Inside a turbopump's spinning sleeve, this fixed core carries out the last compression, against 1 mbar in use and up to 8 mbar without gas load; one goes into each of 600 pumps a year. It stands on a floor, the datum, round a motor tower that is 53 mm across up to 30 mm and 51.97 mm from there to 42 mm. The sleeve, 97 mm inside, starts at 3 mm, turns at 60,000 rpm counterclockwise seen from the inlet and can move 0.2 mm sideways; gas enters under its end, must be driven upwards, and returns to a 12 mm exhaust hole in the floor, 39 mm from the axis, while the sleeve's hub turns at 43 mm.

Gas near the outlet is dense and flows back easily, and the backflow in a groove grows with the cube of the height from its floor to the sleeve. The twelve grooves are therefore only 1 mm deep, which makes 1.25 mm with the gap to the sleeve; at 2 mm deep, so 2.25 mm high, almost six times as much would return. They are right-handed, so the sleeve's drag drives gas upwards, over the 39 mm where core and sleeve overlap.

The webs measure 96.5 mm across, 0.25 mm from the sleeve, just more than its 0.2 mm of sideways movement. Bevels of 1.2 mm at both ends cut below the groove floors, so gas and tool run out freely.

Only the top 11 mm of the bore, at 52 mm, fits the tower. Below, it opens to 54 mm and clears the foot.

The body is turned from solid 6061-T6, which leaves room for a 12 mm exhaust hole right through. Three M4 screws with sunk heads hold it below the turning hub. Their uneven spacing allows only the position in which the exhaust holes meet.

The part in CadQuery (millimetres):

```python
"""Inner drag stator."""

from math import cos, radians, sin
import cadquery as cq

SPIGOT_L = 8
M4_CLEAR = 4.5
M4_SINK = 8


def polar(r, angle):
    return r * cos(radians(angle)), r * sin(radians(angle))


SLEEVE_BORE = 97
FLOOR_X = -22
INNER_GAP = 0.25
INNER_CREST = SLEEVE_BORE - 2 * INNER_GAP
INNER_ROOT = 94.5  # shallow, to work against the backing pressure
INNER_STARTS = 12
INNER_LEAD = 84
INNER_WEB = 2
TOWER_D = 52
TOWER_FOOT_D = 53
TOWER_X = 20
INNER_L = TOWER_X - FLOOR_X
DRAG_SCREWS = [polar(41, angle) for angle in (30, 150, 285)]
DRAG_SINK = 5
OUTLET_AT = (0, 39)
EXHAUST_D = 12


def webs(crest, root, starts, lead, web, length):
    """The helical webs of a drag stator, with stock on their crests; the first starts on +x."""
    inner, outer = sorted((crest / 2, root / 2))
    half = 180 * web / abs(lead)
    body = (
        cq.Workplane("XY")
        .polyline([polar(inner - 0.5, -half), polar(outer + 0.8, -half), polar(outer + 0.8, half), polar(inner - 0.5, half)])
        .close()
        .twistExtrude(length, 360 * length / lead)
    )
    return [body.rotate((0, 0, 0), (0, 0, 1), 360 * k / starts) for k in range(starts)]


stator = (
    cq.Workplane("XY")
    .circle(INNER_ROOT / 2)
    .circle(TOWER_D / 2)
    .extrude(INNER_L)
    .cut(cq.Workplane("XY").circle((TOWER_FOOT_D + 1) / 2).extrude(SPIGOT_L + 1 - FLOOR_X))
)
for web in webs(INNER_CREST, INNER_ROOT, INNER_STARTS, INNER_LEAD, INNER_WEB, INNER_L):
    stator = stator.union(web)

envelope = cq.Workplane("XY").circle(INNER_CREST / 2).extrude(INNER_L).faces("|Z").edges().chamfer(1.2)

result = (
    stator.intersect(envelope)
    .faces(">Z")
    .workplane(origin=(0, 0, INNER_L))
    .pushPoints(DRAG_SCREWS)
    .cboreHole(M4_CLEAR, M4_SINK, DRAG_SINK)
    .pushPoints([OUTLET_AT])
    .hole(EXHAUST_D)
)
```
